A walking toy has two long rails side by side, and this part joins their rear ends from below. Take the datum midway between the rails, level with their undersides.

Each rail offers two stud cells, 4 mm before and behind the datum and 12 mm out to its side. A brick between the rails offers four more, also 4 mm before and behind, 4 mm out to each side. All take studs 4.9 mm across and 1.8 mm high. The next layer of bricks starts 3.2 mm below the rails, and children may press the same studs in from there.

If one side's feet carry the whole 1.03 N of the toy, 16 mm outside their rail, they twist it by 16 mN m. This part shares that with the blocks above and a plate at the front. It is pressed on and pulled off by hand, indoors, term after term. We need 20,000 a year.

Eight cells to fill means two rows of four studs, on a plate 15.8 x 31.8 mm that stands 0.1 mm inside its cells all round. It is one piece across both rails, so their spacing comes from one mould.

I choose ABS, injection moulded: it is tough and springy enough for repeated pressing. Everything draws straight up or down, so two mould plates parted at the foot are enough, with 0.6° of draft outside.

A 1.2 mm roof leaves 2 mm below it, room for a 1.8 mm stud. Walls this low hardly bend, so they press only 0.02 mm into a stud on each side. Three tubes, 6.43 mm outside, stand between the studs and grip them by 0.01 mm. Their 4.3 mm bores leave walls of about 1.1 mm, close to the roof's thickness.

The part in CadQuery (millimetres):

```python
"""Tie plate. z = 0 is its foot, 3.2 mm below the datum at the rails' undersides; x runs along the rails."""

from math import sqrt
import cadquery as cq

PITCH = 8
PLATE_H = 3.2
STUD_D = 4.9
STUD_H = 1.8
PLAY = 0.1  # each face stands this far inside its cell of the grid
LIGHT_GRIP = 0.02  # a plate's low, stiff walls press this far into a stud; this needs moulds that hold gripping sizes to 0.02
TUBE_D = PITCH * sqrt(2) - STUD_D + LIGHT_GRIP
TUBE_BORE = 4.3  # 4.9 leaves too thin a wall
ROOF = 1.2
DRAFT = 0.6

nx = 2
ny = 4
depth = PLATE_H - ROOF

studs = (
    cq.Workplane("XY", origin=(0, 0, PLATE_H))
    .rarray(PITCH, PITCH, nx, ny)
    .circle(STUD_D / 2)
    .extrude(STUD_H)
    .faces(">Z")
    .edges()
    .chamfer(0.2)
)

tubes = (
    cq.Workplane("XY")
    .rarray(PITCH, PITCH, nx - 1, ny - 1)
    .circle(TUBE_D / 2)
    .circle(TUBE_BORE / 2)
    .extrude(depth)
)

# The room under a brick. Walls and tubes grip the studs in a straight band.
room = (
    cq.Workplane("XY")
    .rect(*[(n - 1) * PITCH + STUD_D - 2 * LIGHT_GRIP for n in (nx, ny)])
    .extrude(depth)
    .cut(tubes)
)

result = (
    cq.Workplane("XY")
    .rect(nx * PITCH - 2 * PLAY, ny * PITCH - 2 * PLAY)
    .extrude(PLATE_H, taper=DRAFT)
    .cut(room)
    .union(studs)
)
```
